A delivery robot's left drive wheel hangs on a sprung trailing arm. Design the arm. Datum: the pivot axis and the arm's centre line; distances run rearward and outboard.

- A pivot block, cut to suit, hangs under the arm at 0 on four M5 screws at ±7 across, ±12 along. Leave 12 mm between pivot axis and arm. The block turns in a fixed fork, 38 long and centred on the axis, and the arm passes between the fork's cheeks, which are 35 apart.
- The arm's top is 21.7 mm above the pivot axis. On it stands the axle's saddle and clamp at 112 rearward, held from below by two M6 screws 28 apart.
- A spring of 28 mm diameter, round a buffer with an M4 stud, stands at 60 rearward, 13 outboard.
- A fixed vertical 8 mm shoulder screw passes through at 154 rearward. Its 16 mm cushions, above and below, stop the arm at +9.1 and −4.9 degrees.
- The tyre's side is 34.5 outboard.
- Worst load: 736 N on the tyre, 57 outboard.
- 2,000 a year.

Everything that bolts to this arm sits on two parallel faces, so a flat plate does the job. I laser cut it from 7.94 mm mild steel, then drill the M4 thread's 3.3 mm hole, which is too narrow for the laser in this thickness, and tap, countersink, tumble and zinc plate it.

The worst load twists the arm by 736 × 57 = 42 N m. At 30 mm wide that is 42,000/(0.28 × 30 × 7.94²) = 79 MPa of shear, and with about 58 MPa of bending under the clamp it comes to some 150 MPa, against 235.

At 30 mm wide the plate clears each cheek of the fork by 2.5 mm. It widens only at the spring, to 28 mm outboard, which carries the whole coil and leaves 6.5 mm to the tyre. Radii of 10 mm ease that step.

The shoulder screw gets a slot of 18 × 10 mm. It reaches further rearward of the screw than forward, because the plate moves toward the pivot as it rises. At 10 mm wide it still leaves the 16 mm cushions an edge to bear on.

Screws are countersunk from the top over the pivot block and from below under the clamp, so that their heads lie flush.

The part in FreeCAD (millimetres):

```python
"""Left rocker. A trailing arm for the drive wheel. Its spring stands outboard, which takes part of the wheel's overhang off the pivot; the shoulder screw passes the slot in its tail.
Drawn in the robot's coordinates: x runs outboard, with the arm's centre line at 143; y runs rearward, with the pivot axis at -112; z = 0 is the arm's underside, 13.8 above that axis."""

import math
import FreeCAD as App
import Part
from FreeCAD import Vector

ROCKER_X, ROCKER_W, ROCKER_T, ROCKER_TAIL_Y = 143, 30, 7.94, 62
PIVOT_Y = -112
PIVOT_SCREWS = [(x, y) for y in (-12, 12) for x in (-7, 7)]
FORK_L = 38
CLAMP_PITCH = 28
SPRING_X = 156
SPRING_Y = -52
SPRING_PAD = 15
DROOP_SLOT_Y, DROOP_SLOT_L, DROOP_SLOT_W = 44.5, 18, 10
UP = Vector(0, 0, 1)
DOWN = Vector(0, 0, -1)
CLEARANCE = {3: 3.4, 4: 4.5, 5: 5.5, 6: 6.6, 8: 9}
COUNTERSINK = {5: 11.2, 6: 13.44}  # ISO 10642


def outline(corners):
    """Straight lines through corners (x, y, radius)."""
    points, spans = [Vector(x, y, 0) for x, y, _ in corners], []
    for k, (_, _, radius) in enumerate(corners):
        here = points[k]
        back = (points[k - 1] - here).normalize()
        on = (points[(k + 1) % len(points)] - here).normalize()
        half = math.acos(back.dot(on)) / 2
        reach = radius / math.tan(half)
        middle = here + (back + on).normalize() * (radius * (1 / math.sin(half) - 1))
        spans.append((here + back * reach, middle, here + on * reach))
    edges = []
    for k, (start, middle, end) in enumerate(spans):
        edges.append(Part.Arc(start, middle, end).toShape())
        following = spans[(k + 1) % len(spans)][0]
        if (following - end).Length > 1e-6:
            edges.append(Part.LineSegment(end, following).toShape())
    return Part.Wire(edges)


def slot(x, y, length, width, height):
    """A slot cutter that runs along y, centred on (x, y)."""
    r, h = width / 2, (length - width) / 2
    z = -1
    edges = [
        Part.LineSegment(Vector(x + r, y - h, z), Vector(x + r, y + h, z)).toShape(),
        Part.Arc(Vector(x + r, y + h, z), Vector(x, y + h + r, z), Vector(x - r, y + h, z)).toShape(),
        Part.LineSegment(Vector(x - r, y + h, z), Vector(x - r, y - h, z)).toShape(),
        Part.Arc(Vector(x - r, y - h, z), Vector(x, y - h - r, z), Vector(x + r, y - h, z)).toShape(),
    ]
    return Part.Face(Part.Wire(edges)).extrude(UP * (height + 2))


def countersunk(point, way, size, thickness):
    """A clearance hole through a plate, entered at the point."""
    r, rim = CLEARANCE[size] / 2, COUNTERSINK[size] / 2
    depth = rim - r
    head = Part.makeCone(rim, r, depth, point, way)
    shank = Part.makeCylinder(r, thickness - depth, point + way * depth, way)
    return head.fuse(shank)


inner, outer, nose, pad = ROCKER_X - ROCKER_W / 2, ROCKER_X + ROCKER_W / 2, PIVOT_Y - FORK_L / 2 - 2, SPRING_X + SPRING_PAD
corners = [(inner, nose, 3), (outer, nose, 3), (outer, SPRING_Y - 2 * SPRING_PAD, 10), (pad, SPRING_Y - SPRING_PAD, 10), (pad, SPRING_Y + SPRING_PAD, 10),
           (outer, SPRING_Y + 2 * SPRING_PAD, 10), (outer, ROCKER_TAIL_Y, 8), (inner, ROCKER_TAIL_Y, 8)]
rocker = Part.Face(outline(corners)).extrude(UP * ROCKER_T)

pivot_screws = [(ROCKER_X + u, PIVOT_Y + v) for u, v in PIVOT_SCREWS]
clamp_screws = [(ROCKER_X, y * CLAMP_PITCH / 2) for y in (-1, 1)]

holes = [slot(ROCKER_X, DROOP_SLOT_Y, DROOP_SLOT_L, DROOP_SLOT_W, ROCKER_T),
         Part.makeCylinder(4 / 2, 11, Vector(SPRING_X, SPRING_Y, -1))]
holes += [countersunk(Vector(x, y, ROCKER_T), DOWN, 5, ROCKER_T) for x, y in pivot_screws]
holes += [countersunk(Vector(x, y, 0), UP, 6, ROCKER_T) for x, y in clamp_screws]

result = rocker.cut(holes).removeSplitter()
Part.show(result)
```
